A six-axis arm stands on a mobile robot, and this part raises its first joint above the deck. Datum: the top of the 12 mm mounting plate, on the arm's vertical axis.

- Plate: four M8 threads on a 132 mm circle at 45°, two 8 mm dowels on the same circle at 0° and 180°, and a 30 mm cable hole in the middle.
- Joint: it seats 132 mm up, with a spigot of 87.95 mm reaching 13.5 mm down. Six radial M5 threads lie 7 mm below the seat, at 30° and every 60° on. A 3 mm dowel at 0°, radius 47.2 mm, stands 5 mm out of the joint's seat.
- A collar with a 100.6 mm bore slides down over the part and is fixed by M4 screws 82 mm up, at 90° and 270°.

Loads: 290 N m of tilt, 204 N m of twist, 330 N of weight. Cables run up inside. Sixty a year.

A hollow pillar with a wide flange is mostly air, so turning it from solid would make mainly chips. I cast it in sand round one core, in A356, then turn the outside and the port and drill it in a jig.

The collar limits the pillar to 100 mm. With a 90 mm bore the wall is 5 mm, and 290 N m gives 290,000 / 33,800 = 9 MPa. Strength is no issue, and the wide bore lets cables and their plugs through.

The flange is 150 mm across and 14 mm thick. Its cone begins at 110 mm, which leaves room for the M8 heads. At the top an 88 mm bore, 14 mm deep, takes the joint's spigot, and below it the bore narrows to 83 mm. The six screws sit countersunk in the 6 mm rim, so the collar slides past them. The flange's dowel holes place the arm, and a 3.1 mm hole in the top rim clocks the joint. With two dowels and four screws alone, the foot would also fit when it is turned by half a turn, and the arm would then stand 180° from where its controller believes it to be. So the flange has a third dowel hole, at 110° on the same circle, and I ask the plate's designer for a third 8 mm dowel there, standing 10 mm out. A foot turned the wrong way lands on it, 28.6 mm from the nearest hole, and can't go down. This hole is 9 mm wide, so that it doesn't fight the two that place the arm. On a plate without that dowel the foot still fits, but nothing stops the wrong turn.

The model, in CadQuery:

```python
"""Arm foot."""

import cadquery as cq

TOP_SCREW_Z = 749
PROFILE = 40
POST_TOP = TOP_SCREW_Z + PROFILE / 2
PLATE_T = 12
PLATE_TOP = POST_TOP + PLATE_T
SHOULDER_Z = 995
FOOT_D = 150
FOOT_T = 14
FOOT_PCD = 132
FOOT_PIN_R = 66
FOOT_GUARD = 110  # angle of the plate's third dowel, which stops a foot turned the wrong way
OUT_Z = 21
LIFT = 3
SHOULDER = OUT_Z + LIFT  # the next housing seats here on the output hub
PORT_Z = -58
PORT_D = 100
PORT_BORE = 88
PORT_DEPTH = 14
PORT_THREAD = 5
PORT_PIN = (3, 8)
PIN_IN = 3
FOOT_H = SHOULDER_Z + PORT_Z - SHOULDER - PLATE_TOP
COLLAR_Z = 838
CLEAR = {5: 5.5, 8: 9}
SUNK_HEAD = {5: 11.2}

# body, with the port's bore and lead-in
profile = [
    (PORT_BORE + 2, 0),
    (FOOT_D, 0),
    (FOOT_D, FOOT_T),
    (PORT_D + 10, FOOT_T),
    (PORT_D, FOOT_T + 8),
    (PORT_D, FOOT_H),
    (PORT_BORE + 1, FOOT_H),
    (PORT_BORE, FOOT_H - 0.5),
    (PORT_BORE, FOOT_H - PORT_DEPTH),
    (PORT_BORE - 5, FOOT_H - PORT_DEPTH),
    (PORT_BORE - 5, FOOT_H - 20),
    (PORT_BORE + 2, FOOT_H - 27),
]
foot = (
    cq.Workplane("XZ")
    .polyline([(d / 2, z) for d, z in profile])
    .close()
    .revolve(360, (0, 0, 0), (0, 1, 0))
)

# The dowel that clocks a port
pin_depth = PORT_PIN[1] - PIN_IN + 1
foot = foot.cut(
    cq.Workplane("XY", origin=(0, 0, FOOT_H - pin_depth))
    .center((PORT_BORE + PORT_D) / 4 + 0.2, 0)
    .circle((PORT_PIN[0] + 0.1) / 2)
    .extrude(pin_depth + 1)
)

# The six radial screws of a port, countersunk
head = SUNK_HEAD[PORT_THREAD]
screw_r = (PORT_D - 0.8) / 2
screw_z = FOOT_H - PORT_DEPTH / 2
screw_depth = (PORT_D - PORT_BORE) / 2 + 1
screw = (
    cq.Workplane("YZ", origin=(screw_r - screw_depth, 0, screw_z))
    .circle(CLEAR[PORT_THREAD] / 2)
    .extrude(screw_depth + 1)
)
sink = cq.Solid.makeCone(
    1,
    head / 2 + 1,
    head / 2,
    pnt=cq.Vector(screw_r + 1 - head / 2, 0, screw_z),
    dir=cq.Vector(1, 0, 0),
)
screw = screw.union(cq.Workplane(obj=sink))
for k in range(6):
    foot = foot.cut(screw.rotate((0, 0, 0), (0, 0, 1), 30 + 60 * k))

# flange screws and dowels
foot = foot.cut(
    cq.Workplane("XY")
    .polarArray(FOOT_PCD / 2, 45, 360, 4)
    .circle(CLEAR[8] / 2)
    .extrude(FOOT_T + 1)
)
foot = foot.cut(
    cq.Workplane("XY")
    .pushPoints([(FOOT_PIN_R, 0), (-FOOT_PIN_R, 0)])
    .circle(8.02 / 2)
    .extrude(FOOT_T + 1)
)
foot = foot.cut(
    cq.Workplane("XY")
    .center(FOOT_PIN_R, 0)
    .circle(CLEAR[8] / 2)
    .extrude(FOOT_T + 1)
    .rotate((0, 0, 0), (0, 0, 1), FOOT_GUARD)
)  # loose, as it only guards

# collar screws, through both walls
foot = foot.cut(
    cq.Workplane("XZ", origin=(0, 0, COLLAR_Z + 25 - PLATE_TOP))
    .circle(4 / 2)
    .extrude(PORT_D / 2 + 1, both=True)
)

result = foot
```
